A toy dog wears a studded collar round its neck, and this part is the left half; it meets the right half at the seam on the centre plane. The neck there is an oval about 54 mm fore and aft and 24 mm from seam to flank, in a plane that drops 18° toward the throat, with a groove 5.0 mm wide and 0.4 mm deep in the ABS skin. Two 2.3 mm holes run square to the centre plane, 9 mm behind and 12 mm ahead of the collar's centre; a child's fingernail must find no edge to lift, and the yearly need is 200,000.

Fingernails decide the section. The band is 1.75 mm thick, and its inner 0.35 mm sits down in the groove, so there is no open edge underneath.

ABS suits the ABS neck, because solvent cement then joins the two all along the groove; 0.05 mm is left under the band for it. Two 2.2 mm pegs place the half before the cement sets and add bonded area.

It is injection moulded with a core shaped like the neck and pulled square to the centre plane. For that pull the band narrows from 4.9 mm at the seam to 4.3 mm at the flank, which gives its edges draft. At the flank this leaves a gap of about 0.35 mm a side in the groove, to be tested with a fingernail. Five round studs, 30° apart, are part of the moulding and stand about 0.75 mm proud, so there are no loose studs to fit or to come off. As plain balls, the first and the last stud couldn't leave the mould cleanly: they stand on the steep ends of the band, and their side toward the seam would be undercut by about 0.3 mm. So each stud's side toward the seam runs straight along the pull, with 1° of draft; on the first it meets the band about 1.3 mm nearer the seam than the stud's centre, on the last about 1.0 mm.

The model, in FreeCAD:

```python
"""Left collar, in its place on the dog: x is forward, y the dog's left, z up. The collar's centre is at (20, 0, 61), and its plane drops 18 degrees toward the front."""

import math
import FreeCAD as App
import Part
from FreeCAD import Vector

DRAFT, SKIN_DRAFT = 1, 2
TRUNK = [
    (0, 35, 38, 31, 0, 0, 30.5, 2.4, 0),  # barrel
    (-7, 20, 25, 16, 0, 0, 26, 2.6, 1),  # belly
    (18.5, 40, 24.5, 29, 17, 0, 27, 2.2, 1),  # chest
    (18.5, 57, 27, 21, 17, 0, 24.5, 2.3, 0.8),  # neck
    (-19.5, 37, 6, 30, 0, 0, 29, 2.3, 2.5),  # welt over the loins
    (-38, 39, 30, 31, 0, 0, 29.5, 2.2, 0.8),  # rump
]
HEAD = [
    (12.5, 91.5, 26.5, 25.5, 0, 0, 29, 2.15, 0.8),  # skull
    (27, 84.5, 22, 20.5, 17, 4, 27, 2.3, 2.2),  # cheek
    (34.5, 97, 12.5, 13, 0, 3, 19, 2.2, 2),  # jaw
    (42.5, 106, 4, 7.5, 0, 1, 11, 2.2, 1.2),  # chin
    (22, 103, 11, 14, 17, 0, 23, 2, 1.5),  # bridge
    (28.5, 111, 14, 14.5, 17, 0, 22, 2.3, 0.7),  # muzzle
    (26, 119.5, 8, 6.5, 17, 0, 14, 2.4, 0.8),  # root of the nose
]
EAR_ROOT = [(-1.5, 100, 5, 5.5, 0, 20, 8, 2.3, 1)]
COLLAR = App.Placement(Vector(20, 0, 61), App.Rotation(Vector(0, 1, 0), 18))
COLLAR_W, COLLAR_T, COLLAR_TAPER, COLLAR_PEG = 4.9, 1.4, 0.3, 2.2
COLLAR_SINK, CEMENT = 0.4, 0.05  # the groove in the neck that keeps a fingernail from under the collar; a cemented gap
COLLAR_PEGS, STUDS = (-9, 12), (30, 60, 90, 120, 150)  # along the collar's frame; degrees from the throat


def slope(degrees):
    return math.tan(math.radians(degrees))


def polar(centre, radius, degrees):
    return centre[0] + radius * math.cos(math.radians(degrees)), centre[1] + radius * math.sin(math.radians(degrees))


def cone(start, end, d, draft=0):
    """A round boss or hole, d across at its start, that widens by the draft toward its end."""
    start = Vector(*start)
    way = Vector(*end) - start
    if draft:
        return Part.makeCone(d / 2, d / 2 + way.Length * slope(draft), way.Length, start, way)
    return Part.makeCylinder(d / 2, way.Length, start, way)


def post(at, y0, y1, d, draft=0):
    """The same along y, at (x, z)."""
    return cone((at[0], y0, at[1]), (at[0], y1, at[1]), d, draft)


def depth(form, x, y, z):
    """How far a point lies outside a sculpted form, whose sides lean in from y = 0 by the draft."""
    total = math.inf
    for cx, cz, rx, rz, lean, base, rise, n, blend in form:
        c, s = math.cos(math.radians(lean)), math.sin(math.radians(lean))
        a, b, h = abs((x - cx) * c - (z - cz) * s) / rx + 1e-6, abs((x - cx) * s + (z - cz) * c) / rz, max(y - base, 0) / rise
        size = (a**n + b**n + h**n) ** (1 / n)
        gap = (size - 1) * size ** (n - 1) / math.hypot(a ** (n - 1) / rx, b ** (n - 1) / rz, h ** (n - 1) / rise)
        total = min(total, gap) - (max(2 * blend - abs(total - gap), 0) ** 2 / (8 * blend) if blend else 0)
    return total + y * slope(SKIN_DRAFT)


def on_skin(form, start, way, offset=0):
    """Where a line from inside a form leaves its skin, offset outward."""
    (x, y, z), (u, v, w) = start, way
    outside = lambda t: depth(form, x + u * t, y + v * t, z + w * t) - offset
    near = far = 0
    while (gap := outside(far)) < 0:
        near, far = far, far + min(max(-gap, 0.6), 6)
    while far - near > 0.002:
        middle = (near + far) / 2
        near, far = (middle, far) if outside(middle) < 0 else (near, middle)
    return Vector(x + u * far, y + v * far, z + w * far)


BODY = TRUNK + HEAD + EAR_ROOT


def collar_pegs():
    return [((p := COLLAR.multVec(Vector(x, 0, 0))).x, p.z) for x in COLLAR_PEGS]


def round_neck(angle, height, offset):
    start = COLLAR.multVec(Vector(0, 0, height))
    return on_skin(BODY, start, COLLAR.multVec(Vector(*polar((0, 0), 1, angle), height)) - start, offset)


def collar_band(inner, wide, taper, past=0):
    """A band round half the neck from an offset under the skin, running so many degrees past the seam; each edge draws in from the seam by the taper, for draft."""
    def section(angle):
        half, outer = wide / 2 - taper * abs(math.sin(math.radians(angle))), COLLAR_T
        points = [round_neck(angle, h, o) for h, o in ((-half, inner), (-half, outer), (half, outer), (half, inner))]
        return Part.makePolygon(points + points[:1])
    return Part.makeLoft([section(angle) for angle in range(-past, 181 + past, 10)], True, False, False, 8)


def stud(angle):
    """A round stud. Toward the seam its side runs straight along the mould's pull, with draft; its foot ends inside the band."""
    at, r = round_neck(angle, 0, COLLAR_T - 0.3), 0.95
    out = (at - COLLAR.Base).normalize()
    foot = post((at.x, at.z), at.y, at.y - 2, 2 * r, DRAFT).common(Part.makeCylinder(5, 5, at - out * 1.1, out))
    return Part.makeSphere(r, at, Vector(0, 1, 0), 0, 90, 360).fuse(foot)


left = True

band = collar_band(CEMENT - COLLAR_SINK, COLLAR_W, COLLAR_TAPER)
details = [stud(angle) for angle in STUDS]
for x, z in collar_pegs():
    y = on_skin(BODY, (x, 0, z), (0, 1, 0), COLLAR_T / 2).y
    details.append(post((x, z), y, y - 4, COLLAR_PEG))
result = band.multiFuse(details).removeSplitter()
if not left:
    result = result.mirror(Vector(0, 0, 0), Vector(0, 1, 0))

Part.show(result)
```
